A bar that holds back a layer of cartons is lowered by one air cylinder between two guide rods. We need the link between those three rods and the holding bar. Thirty a year.

Measure from the cylinder's axis. The guide rods are 280 mm to each side. All three rods end in a shoulder with an M12 x 1.25 thread, 14 mm long, and their shoulders lie in one plane. The holding bar is folded sheet, 3 mm thick, and lies flat against the link's other face. It has slots for M8 screws at 100 and 220 mm to each side, so that it can be shifted 45 mm crosswise to suit the layer. The screws are 16 mm long and sit on 2 mm washers.

The cylinder pushes with 750 N, and a guide may bind. The link works right above the cartons and must not shed anything on them.

The rod threads are 14 mm long and the sheet has to lie flat underneath, so the link must be thicker than that. I take 15 mm flat bar, and the threads end 1 mm inside it. The M8 screws pass 5 mm of washer and sheet and get 11 mm of thread.

The bar is 640 mm long, which leaves 40 mm beyond each guide rod, and 40 mm wide, with 14 mm of metal beside each M12 hole. The worst case is one guide binding while the cylinder pushes: 750 x 280 = 210 Nm, which the two guide rods share as they keep the bar from tilting. With both rods stiff, three quarters of it, 158 Nm, comes on the hole of the binding one. On the remaining 28 x 15 mm that is 150 MPa, which 304 takes, though it begins to yield at about 200 MPa.

Stainless needs no paint, so nothing flakes on to the goods. The bar is sawn from stock, drilled and tapped with three M12 x 1.25 and four M8 holes, then passivated. Nothing is welded to it, so the threads stay true.

CAD program (FreeCAD, mm):

```python
"""Gate backing bar."""

import FreeCAD as App
import Part
from FreeCAD import Vector

Z = Vector(0, 0, 1)
GUIDE_PITCH = 560
GUIDE_THREAD = (12, 14)
BACK_BAR = (640, 40, 15)
GATE_SCREWS = (-220, -100, 100, 220)

RAM_POINTS = (-GUIDE_PITCH / 2, 0, GUIDE_PITCH / 2)

length, width, thick = BACK_BAR
bar = Part.makeBox(length, width, thick, Vector(-length / 2, -width / 2, -thick))
holes = [Part.makeCylinder(GUIDE_THREAD[0] / 2, thick, Vector(x, 0, 0), -Z) for x in RAM_POINTS]
holes += [Part.makeCylinder(8 / 2, thick, Vector(x, 0, 0), -Z) for x in GATE_SCREWS]

result = bar.cut(holes)
Part.show(result)
```
